- Takes torque from a hollow reducer output to a track sprocket. 120 a year.
- Distances run outboard from the hull's outer face.
- Reducer bore: 30 mm with an 8 mm keyway, from -114 to -17.
- Two 6007 bearings (35 × 62 × 14 mm), outer faces at -12 and 60. They are pressed on the shaft and slide in their housing. A 35 mm circlip sits at 60.
- A 35 mm lip seal runs at 63 to 70.
- The sprocket's hub, with a 30 mm bore and an 8 mm keyway, sits from 72 to 117. An M12 bolt and a washer hold it from outboard.
- Torque: 134 N m steady, 238 peak from the motor, and up to 400 when the motor's 16 N m brake falls in behind the 25 : 1 reducer, either way.
- The track pulls sideways with up to 3.7 kN at 105, besides its preload.
- Water and mud outside the seal.

Diameters step down from a 42 mm collar at -16 to -12. The collar stands 1 mm clear of the reducer's sleeve. At -17 the two would touch, and a slightly thin hull plate would make the sleeve push on the bearings. The first bearing is pressed on from outboard against that collar, and the circlip holds the second. Seats are 35.011 mm. Between them the shaft is 0.6 mm thinner, so the first bearing is pressed over the two seats only.

The seal's track is 34.9 mm, which lets the bearings pass without scratching it. At 72 mm the shaft drops to 29.98 mm and gives the hub its shoulder. It ends at 115 mm, 2 mm inside the hub, so the end bolt clamps the hub.

The outer key is the tightest spot. At the brake's 400 N m it carries 26.7 kN, or 317 MPa on 28 × 3 mm in the hub. That is about the yield of a plain C45 hub, whose keyway bears it at a rare stop; the motor's 238 N m give 189 MPa. The inner key has room to be 63 mm long and sees about half. The 30 mm section has a torsion stress of 75 MPa under the brake, before the keyseat's notch. 42CrMo4 leaves room for that notch and for shocks. The shaft is turned on a centre, then milled for two keys.

The part in FreeCAD (millimetres):

```python
"""Drive shaft."""

import FreeCAD as App
import Part
from FreeCAD import Vector

TIGHT = 0.011
TUB_HALF = 205
TRACK_X = 310
SPROCKET_THICK = 20
AXLE_BEARING, AXLE_LIP = (35, 62, 14), 34.9  # 6007, and the seal's track
AXLE_SPAN = (-12, 60)
AXLE_END = 70
SPROCKET_FROM = TRACK_X - SPROCKET_THICK / 2 - TUB_HALF
SPROCKET_TO = SPROCKET_FROM + SPROCKET_THICK
HUB_FROM = AXLE_END + 2
AXLE_KEYS = [(30, -56, 63, 8), (30, 92, 36, 8)]  # shaft d, middle, length, width; DIN 6885


def half_section(*corners):
    """Half of a turned piece, from corners (diameter, z) or (diameter, z, chamfer)."""
    points = [Vector(d / 2, 0, z) for d, z, *_ in corners]
    outline = []
    for i, (d, z, *size) in enumerate(corners):
        if size:
            for neighbour in (points[i - 1], points[(i + 1) % len(points)]):
                outline.append(points[i] + (neighbour - points[i]).normalize() * size[0])
        else:
            outline.append(points[i])
    return Part.Face(Part.makePolygon(outline + [outline[0]]))


def key_depths(wide):
    """DIN 6885: height of the key, depth in the shaft, depth in the hub."""
    return {6: (6, 3.5, 2.8), 8: (7, 4, 3.3)}[wide]


def keyseat(d, middle, long, wide):
    """The sketch of a keyseat on +x, at its floor."""
    x = d / 2 - key_depths(wide)[1]
    r = wide / 2
    low, high = middle - long / 2, middle + long / 2
    a, b = Vector(x, -r, low + r), Vector(x, r, low + r)
    c, e = Vector(x, r, high - r), Vector(x, -r, high - r)
    return Part.Face(Part.Wire([
        Part.Arc(a, Vector(x, 0, low), b).toShape(),
        Part.LineSegment(b, c).toShape(),
        Part.Arc(c, Vector(x, 0, high), e).toShape(),
        Part.LineSegment(e, a).toShape(),
    ]))


(inner, *_), (outer, *_), (start, end) = *AXLE_KEYS, AXLE_SPAN
d, wide = AXLE_BEARING[0] + TIGHT, AXLE_BEARING[2]
# its collar stands 1 clear of the reducer's sleeve
section = half_section((0, -100), (inner - 0.02, -100, 1), (inner - 0.02, start - 4), (42, start - 4, 0.5), (42, start, 0.5), (d, start), (d, start + wide + 1),
                       (d - 0.6, start + wide + 2), (d - 0.6, end - wide - 2), (d, end - wide - 1), (d, end - 1), (AXLE_LIP, end), (33, end), (33, end + 1.6),
                       (AXLE_LIP, end + 1.6), (AXLE_LIP, HUB_FROM, 0.3), (outer - 0.02, HUB_FROM), (outer - 0.02, SPROCKET_TO, 1), (0, SPROCKET_TO))
shaft = section.revolve(Vector(0, 0, 0), Vector(0, 0, 1), 360)
for key in AXLE_KEYS:
    shaft = shaft.cut(keyseat(*key).extrude(Vector(10, 0, 0)))
shaft = shaft.cut(Part.makeCylinder(12 / 2, 32, Vector(0, 0, SPROCKET_TO - 32)))

result = shaft
Part.show(result)
```
